- Closes the open side of a forklift's hydraulic oil tank, and fixes the tank to a wall.
- The tank's shell is 3 mm sheet, bent to a U: 560 mm wide, 208 mm high, 280 mm deep. Datum: the lower left corner of its open side.
- Behind it is a flat steel wall, 15 mm thick.
- The full tank weighs about 45 kg, with its centre about 140 mm from the wall. The truck shakes it on floor joints; allow 3 g.
- A gas spring passes 43 mm to the left of the shell. On the right 70 mm is free.
- A 25 mm hose stub stands out 35 mm from the shell's left wall, 154 mm from the open side and 25 mm up. A filter with a 110 mm flange sits on the right wall, 179 mm from the open side and 72 mm up.
- It must stay oil-tight, and the tank must come off without being drained through its fixings.
- 60 a year.

One plate can be both the tank's fourth wall and its mounting flange, which saves separate brackets. I cut it from 6 mm S235, which welds easily to the 3 mm shell and stays flat against the wall.

It is 628 mm wide and 224 mm high. That is 34 mm more than the shell on the left and right, and 8 mm at top and bottom, where the ledge takes the fillet weld. On the left it stops 9 mm short of the gas spring.

Four 9 mm holes for M8 screws are in the side margins, 18 mm outside the shell. No screw passes through the oil space. A straight driver reaches the upper two past the tank. The lower two have the hose stub and the filter's flange in line with them, about 130 mm in front of their heads, so they take a short hex key or a bit in a small ratchet.

At 3 g the tank pulls with 45 × 9.81 × 3 × 0.14 = 185 N m. The upper screws are 191 mm above the plate's lower edge, so they share about 1 kN.

The model, in FreeCAD:

```python
"""Tank back. x runs from the wall toward the tank, y to the right and z up; the brief's datum is at (1261, -90, 778)."""

import FreeCAD as App
import Part
from FreeCAD import Vector

REAR_WALL_X = (1240, 1255)
TANK_Y = (-90, 470)
TANK_Z = (778, 986)


def grid(us, vs):
    return [(u, v) for u in us for v in vs]


TANK_HOLES = grid((TANK_Y[0] - 18, TANK_Y[1] + 18), (TANK_Z[0] + 25, TANK_Z[1] - 25))


def flat(span, us, vs, radius, *patterns):
    """A piece cut from plate, with its (diameter, centres) holes."""
    thickness = span[1] - span[0]
    plate = Part.makeBox(thickness, us[1] - us[0], vs[1] - vs[0], Vector(span[0], us[0], vs[0]))
    corners = [e for e in plate.Edges if abs(e.Vertexes[0].X - e.Vertexes[1].X) > thickness / 2]
    plate = plate.makeFillet(radius, corners)
    for diameter, centres in patterns:
        for u, v in centres:
            plate = plate.cut(Part.makeCylinder(diameter / 2, thickness + 2, Vector(span[0] - 1, u, v), Vector(1, 0, 0)))
    return plate


result = flat((REAR_WALL_X[1], REAR_WALL_X[1] + 6), (TANK_Y[0] - 34, TANK_Y[1] + 34), (TANK_Z[0] - 8, TANK_Z[1] + 8), 8, (9, TANK_HOLES))
Part.show(result)
```
